A car-charging connector's handle is split on its middle plane; the half hidden in storage must close over latch and wiring, open for repair, and take 75 N from the latch's pin, half of a 150 N pull. In mm back from the nose flange's front face and up from the nose's axis, it meets that flange, 60 x 52, at 3.5/4; a groove behind it, 4.1 wide round a 38 mm square neck; a 3 x 20 pin at 32/29; a thumb button 39 x 15, from 68 to 107 back, its underside 28 up, over a 9 mm spring that stands at 92/17, on a lever 9.6 wide that must stop at 5 degrees; and a grommet with a 20.7 mm neck at 207/-31.5, tilted 24 degrees down. The other half has screw threads at 22/19, 40/-19.5, 109/-3, 123/17, 192/-40 and 203/-14.5 and a rebate 1.6 mm inside the skin, 1.7 deep; rain enters at the button, and 30,000 are made yearly.

Screws, not glue, close the handle, because it has to open again. This half takes their heads: six wells lead down to seats 2.5 mm from the parting, so a 9.5 mm screw reaches 7 mm into the other half. The wells open on the side that is hidden in storage.

I mould it in flame-retardant polycarbonate with 2.8 mm walls. All ribs and bosses inside stand along the pull, so they need no slides. A lip 1 mm thick and 1.5 mm high enters the other half's rebate and lines up the seam.

A bulkhead about 2.5 mm thick at the parting drops into the groove behind the nose's flange and holds the nose lengthwise. The pin's boss supports 4.9 mm of its length: 75 / (3 x 4.9) = 5 MPa. A rib under the button stops the lever at 5 degrees.

Rain can't be kept out at the button, so two notches underneath, at the nose and near the grip's end, let it drain. The grip narrows to about 33 mm and has low finger ribs.

CAD program (build123d, mm):

```python
"""Rear handle shell."""

import functools
import math
from build123d import *

DRAFT = 1.5
PLAY = 0.3
SMALL_PILOT = 2.5
CABLE_D = 16.5
GRIP_R = CABLE_D / 2 - 0.75
PCB = 1.6
GRIP_END, GRIP_ANGLE = (-207, -31.5), 24
SHELL, FLANGE_T = 2.8, 3.5
HANDLE = [(*GRIP_END, GRIP_ANGLE, 21, 20, 0.6), (-193, -25, 24, 18.5, 18, 0.65), (-179, -19.5, 24, 16.5, 16.5, 0.7),
          (-164.5, -13.5, 24, 17, 17, 0.75), (-150.5, -7.5, 24, 18, 17.5, 0.75), (-136.5, -1, 23, 18.5, 17.5, 0.75),
          (-122.5, 5, 20, 19, 18, 0.75), (-108, 10, 14, 20.5, 18.5, 0.75), (-93, 11.5, 7, 21.5, 20.5, 0.8),
          (-78, 9.5, 2, 24, 23, 0.85), (-63.5, 6.5, 0, 27, 25, 0.9), (-48.5, 5, 0, 29, 26, 0.9),
          (-33.5, 4.5, 0, 29.5, 26, 0.9), (-18.5, 4.2, 0, 29.8, 26, 0.9), (-FLANGE_T, 4, 0, 30, 26, 0.9)]
HOOD, HOOD_W, HOOD_R, COLLAR = [(-124, 16), (-103.5, 37), (-55, 43), (11, 41.5)], 25, 7, (43.5, 8)
FINGER_PANEL, PALM_PANEL = [(21, -26), (29, 5.5), (102, -1), (99, -26)], [(27, 24), (29, 10.5), (103, 5.5), (105, 24)]
GRIP_RIBS, RIB_PITCH, FINGER_RIB, PALM_NOTCH = 6, 11, [(33, -26), (37, 3)], [(42, 30), (41, 12)]
BARREL_CREASES = [([(-95, -16), (-95, 28.5), (-7, 28.5), (-7, -6)], [34, 4]), ([(-89, -16), (-88, 17), (-61, -4)], 6)]
SHELL_SCREWS = [(-203, -14.5), (-192, -40), (-123, 17), (-109, -3), (-40, -19.5), (-22, 19)]
DRAINS = [(-18, -25), (-181, -38)]  # rain that enters at the button leaves underneath
LAP_RUNS = [(-196, -20), (-177, -25), (-177, -50), (-23, -50), (-23, 36), (7, 36), (7, 50), (-64, 50), (-64, 10), (-112, 10), (-112, 50), (-196, 50)]
LAP_LAND, LAP_T, LAP_H = 1.6, 1, 1.5  # the rear shell's lip laps into the front shell's rebate
CLAMP_AT = (66, -1)
CLAMP_PITCH = 22
GROMMET_NECK = 20.5
PIVOT, PIN_D, PIN_L, LATCH_SWING = (-32, 29), 3, 20, 5
LATCH_LOW = 28
LATCH_TOP = 34
LATCH_W = 9.6
BUTTON_X = (-107, -68)
BUTTON_W = 15
SPRING_X = -92
SPRING_SEAT = 17
SPRING_D = 9
SWITCH_X = -57
SWITCH_SIZE = (13, 7, 5.4)
PROX_Y = 15.5
PROX_HOLES = [(-13.5, 3.5), (13.5, 0)]
PROX_Z = SWITCH_SIZE[2] / 2 + PCB
SPIGOT = 38
SPIGOT_R = 13
SPIGOT_L = 7
BULKHEAD_T, NOSE_COLLAR_T = 2.6, 2.9  # the shells' bulkhead lies between the nose's flange and collar
RETAINER_Z = -FLANGE_T - SPIGOT_L
GRIP = Pos(GRIP_END) * Rot(0, 0, GRIP_ANGLE)
AXIAL, FLIP = Rot(0, 90, 0), Rot(0, 180, 0)
CUT = Mode.SUBTRACT


def level(z):
    return Plane.XY.offset(z)


def posts(places, d, tip, root, draft=1.0):
    """Bosses or holes along z, d across at the tip and widening toward the root."""
    length, way = abs(root - tip), (0, 0, root - tip)
    planes = [Plane((x, y, tip), x_dir=(1, 0, 0), z_dir=way) for x, y in places]
    if not draft:
        return [Solid.make_cylinder(d / 2, length, p) for p in planes]
    return [Solid.make_cone(d / 2, d / 2 + length * math.tan(math.radians(draft)), length, p) for p in planes]


def pilots(places, d, mouth, floor):
    """Drafted holes for thread-forming screws, d across at the mouth."""
    return posts(places, d - 2 * abs(floor - mouth) * math.tan(math.radians(0.6)), floor, mouth, 0.6)


def arch(high, wide, full, below=0):
    """Half of a handle section in the YZ plane, from below the parting, which it crosses with draft."""
    side = [(high, -below), (high - wide / 50, full * wide), (full * high, wide * (1.6 - full / 2) + below / 10)]
    return Edge.make_bezier(*[(0, y, z) for y, z in side], *[(0, -y, z) for y, z in side[::-1]])


@functools.cache
def half_body(inset=0):
    """The smooth grip and barrel on the +z side."""
    curves = [Pos(x, y) * Rot(0, 0, lean) * arch(high - inset, wide - inset, full, 1 + inset / 4) for x, y, lean, high, wide, full in HANDLE]
    return Solid.make_loft([Wire([c, Edge.make_line(c @ 1, c @ 0)]) for c in curves])


@functools.cache
def half_hood(inset=0):
    """The ridge over the latch on the +z side."""
    ridge = [(x + inset / 2, y - inset) for x, y in HOOD]
    with BuildPart() as hood:
        with BuildSketch(level(-0.5 - inset / 4)) as side:
            Polygon((ridge[-1][0], ridge[0][1]), *ridge[::-1], align=None)
            for corner, r in zip(ridge[1:], (12, 250)):
                fillet(side.vertices().sort_by_distance(corner)[0], r - inset)
        extrude(amount=HOOD_W / 2 + 0.5 - 0.75 * inset)
        draft(hood.faces().filter_by(Plane.XY, reverse=True), Plane.XY, DRAFT + 1)
        crest = hood.edges().group_by(Axis.Z)[-1].sort_by(Axis.Y)[1:].sort_by(Axis.X)[:-1]
        fillet(crest, HOOD_R - inset)
    return hood.part


def bead(line, section, high):
    """A rib, or a groove if high is negative, that follows a line over the handle and fades out at a free end."""
    skin = half_body().faces().sort_by(SortBy.AREA)[-1]
    track = Wire(line.edges()).project_to_shape(skin, (0, 0, 1))[0]
    steps, rings = max(round(track.length / 3.5), 10), []
    for k in range(steps + 1):
        p, end = track @ (k / steps), min(k, steps - k) * track.length / steps
        free = (track @ round(k / steps)).Z > 0
        sunk = -section.bounding_box().min.X - abs(high) + (abs(high) + 0.3) * max(1 - end / 5, 0) ** 2 * free
        inward = skin.normal_at(p) * -math.copysign(1, high)
        rings.append(Plane(p + inward * sunk, x_dir=inward, z_dir=track % (k / steps)) * section.wire())
    return Solid.make_loft(rings)


@functools.cache
def handle_skin():
    """The outside of the handle on the +z side: finger ribs, palm notches, creases, hood and end collar."""
    under, vee = Pos(0, 0, -5), Polygon((-1.5, 0), (0, -1.8), (0, 1.8), align=None)
    creases = [bead(under * GRIP * FilletPolyline(p, radius=5), vee, -0.7) for p in (FINGER_PANEL, PALM_PANEL)]
    creases += [bead(under * FilletPolyline(p, radius=r), vee, -0.7) for p, r in BARREL_CREASES]
    ribs = [bead(under * GRIP * Pos(k * RIB_PITCH, -k) * Line(FINGER_RIB), Circle(4.5), 0.9) for k in range(GRIP_RIBS)]
    notches = [bead(under * GRIP * Pos(k * RIB_PITCH, -k) * Line(PALM_NOTCH), Circle(4), -0.8) for k in range(GRIP_RIBS)]
    with BuildPart() as skin:
        add(half_body())
        add(ribs)
        add(creases + notches, mode=CUT)
        add(half_hood())
        with BuildSketch(GRIP):
            Polygon((0, 0), (COLLAR[1] + 7, 0), (COLLAR[1] + 7, COLLAR[0] / 2 - 5), (COLLAR[1], COLLAR[0] / 2), (0, COLLAR[0] / 2), align=None)
        revolve(axis=Axis(GRIP.position, Plane(GRIP).x_dir), revolution_arc=180)
        split(bisect_by=Plane.XY)
        split(bisect_by=Plane(GRIP * Pos(0.05, 0) * Rot(0, 90.6, 0)))
    return skin.part


def shell_windows():
    """The button's opening and the drains."""
    with BuildPart() as windows:
        with BuildSketch(), Locations((BUTTON_X[0] - 1.8, LATCH_LOW - 4)):
            Rectangle(BUTTON_X[1] - BUTTON_X[0] + 2.8, 22, align=Align.MIN)
        extrude(amount=BUTTON_W / 2 + 0.5, taper=3)
        with BuildSketch(), Locations(DRAINS):
            Rectangle(4, 9)
        extrude(amount=1, taper=5)
    return windows.solids()


def lap(outer, inner, short=0):
    """The strip of the parting face between two insets of the skin, clear of the openings."""
    def parting(inset):
        return [section(body(inset), Plane.XY, mode=Mode.PRIVATE) for body in (half_body, half_hood)]
    wall, room, runs = parting(outer), parting(inner), offset(Polygon(*LAP_RUNS, align=None), -0.1 - short, kind=Kind.INTERSECTION)
    with BuildSketch() as strip:
        add(wall)
        add(room, mode=CUT)
        add(runs, mode=Mode.INTERSECT)
    return strip.sketch


def handle_half(screwed_into):
    """One shell on the +z side. One takes the screws' threads and carries the clamp and the board; the other takes their heads."""
    stop = LATCH_LOW - (PIVOT[0] - SPRING_X - 5) * math.tan(math.radians(LATCH_SWING))
    clamp = [tuple((GRIP * Pos(CLAMP_AT) * Pos(0, s * CLAMP_PITCH / 2)).position)[:2] for s in (-1, 1)]
    board = [(SWITCH_X - x, PROX_Y + y) for x, y in PROX_HOLES]
    seat = 0 if screwed_into else SPRING_D / 2 + 2 * PLAY
    ribs = [(GRIP, 2 * SHELL, 50, 0), (Pos(RETAINER_Z + NOSE_COLLAR_T + PLAY + BULKHEAD_T / 2, 0), BULKHEAD_T, 2 * LATCH_LOW - 2, 0),
            (Pos(SPRING_X, SPRING_SEAT - 1), 14, 2, seat), (Pos(SPRING_X - 6, SPRING_SEAT + 1), 2, 5, seat), (Pos(SPRING_X + 6, stop - 3.5), 2, 7, 0),
            (Pos(SPRING_X, SPRING_SEAT + 1), 2, 5, SPRING_D / 2 + PLAY)]  # end wall, bulkhead, spring seat and stop
    outside = handle_skin()
    strip = lap(LAP_LAND, SHELL + 0.15) if screwed_into else lap(LAP_LAND + 0.1, LAP_LAND + 0.1 + LAP_T, PLAY)
    with BuildPart() as room:
        add([half_body(SHELL), half_hood(SHELL)])
        for place, thick, long, z in ribs + [(GRIP * Pos(CLAMP_AT), 2.4, 50, 1)] * screwed_into:
            with BuildSketch(place * Pos(0, 0, 28) * FLIP):
                Rectangle(thick + 0.5, long + 0.5)
            extrude(amount=28 - z, taper=0.6, mode=CUT)
        add(posts(SHELL_SCREWS, 6.5 if screwed_into else 9.4, 0, 28, 0.6) + posts([PIVOT], 7, LATCH_W / 2 + PLAY, 28), mode=CUT)
        if screwed_into:
            add(posts(clamp, 6.6, 0, 28, 0.6) + posts(board, 6, PROX_Z, 28, 0.6), mode=CUT)
    with BuildPart() as shell:
        add(outside)
        add(room.part, mode=CUT)
        with Locations(Pos(-FLANGE_T - 0.1, LATCH_TOP + PLAY) * Rot(-0.6, -0.6, 0)):
            Box(20, 70, 60, align=(Align.MIN, Align.MAX, Align.CENTER), mode=CUT)
        add(shell_windows(), mode=CUT)
        with BuildSketch(Plane.YZ.offset(RETAINER_Z)):
            RectangleRounded(SPIGOT + 0.4, SPIGOT + 0.4, SPIGOT_R)
        extrude(amount=SPIGOT_L, mode=CUT)
        with Locations(GRIP * AXIAL):
            Cylinder(GROMMET_NECK / 2, 2 * SHELL + 1, mode=CUT)
        with Locations(GRIP * Pos(CLAMP_AT) * AXIAL):
            Cylinder(GRIP_R, 8, mode=CUT)
        add(posts([PIVOT], PIN_D + 0.1, PIN_L / 2 + PLAY, 0, 0), mode=CUT)
        if screwed_into:
            floors = {p: max(hit.Z for hit, _ in half_body(SHELL).find_intersection_points(Axis(p, (0, 0, 1)))) for p in SHELL_SCREWS + clamp + board}
            add([pilots([p], SMALL_PILOT, 0, z)[0] for p, z in floors.items()], mode=CUT)
            extrude(strip, LAP_H + 0.2, dir=(0, 0, 1), mode=CUT)
            # The spring's seat reaches across the parting, so that this shell holds it alone
            with BuildSketch(FLIP), Locations((6.8 - SPRING_X, SPRING_SEAT - 1.9)):
                Rectangle(11.3, 1.8, align=(Align.MAX, Align.MIN))
                Rectangle(1.7, 5, align=(Align.MAX, Align.MIN))
            extrude(amount=SPRING_D / 2, taper=2)
        else:
            add(posts(SHELL_SCREWS, 3.4, 0, 3, 0) + posts(SHELL_SCREWS, 6.2, 2.5, 30, 0.6), mode=CUT)
            extrude(strip, LAP_H, dir=(0, 0, -1))
    return shell.part


result = handle_half(False).mirror(Plane.YZ)
```
